- Spreads the pull of a solar roof over the plastic crown of a buoy's hood, from inside.
- Crown: 3 mm thick, flat inside to a radius of 68 mm about its centre, which is the datum.
- Two roof rails above are held by four M5 studs at (±35, ±35). The studs rise from this part, and their nuts are turned from above.
- A vent with an M32 thread passes through the centre; its nut, 36 mm across flats, tightens against this part.
- Wind lifts the roof with 130 N, shared by the four studs.
- Damp air inside; rain must find no way in along the studs.
- 50 a year.

Four separate screw heads would each pull on a small patch of 3 mm plastic. One disc joins them, so 130 N spreads over about 11,000 mm², or 0.012 MPa.

It is laser-cut from 2 mm 5052 aluminium, which is soft enough for clinch studs and resists damp. The four 5 mm holes take M5 clinch studs. Pressed in, they fill their holes, leave no way through the disc for water, and need no spanner from inside. Rain can still come down the crown's 5.5 mm holes round the studs and creep out between crown and disc, so the disc's whole upper face is bedded in polyurethane sealant.

The diameter is 124 mm. That leaves 10 mm of metal outside each stud hole and keeps the edge 6 mm inside the end of the crown's flat. The centre hole is 32.5 mm, which passes the vent's thread and leaves a seat for its nut.

CAD program (build123d, mm):

```python
"""Doubler."""

from build123d import *

CLEAR = {3: 3.4, 4: 4.5, 5: 5.5, 6: 6.6}
RAIL_Y = 35
RAIL_BOLT_X = 35
DOUBLER_D, DOUBLER_T = 124, 2
HOOD_VENT = 32
UP = (Align.CENTER, Align.CENTER, Align.MIN)
RAIL_BOLTS = [(x * RAIL_BOLT_X, y * RAIL_Y) for x in (-1, 1) for y in (-1, 1)]
CROWN_HOLES = [*[(at, CLEAR[5]) for at in RAIL_BOLTS], ((0, 0), HOOD_VENT + 0.5)]

with BuildPart() as doubler:
    Cylinder(DOUBLER_D / 2, DOUBLER_T, align=UP)
    Hole(CROWN_HOLES[-1][1] / 2)
    with Locations(*RAIL_BOLTS):
        Hole(5 / 2)  # for clinch studs M5, which leave no way through

result = doubler.part
```
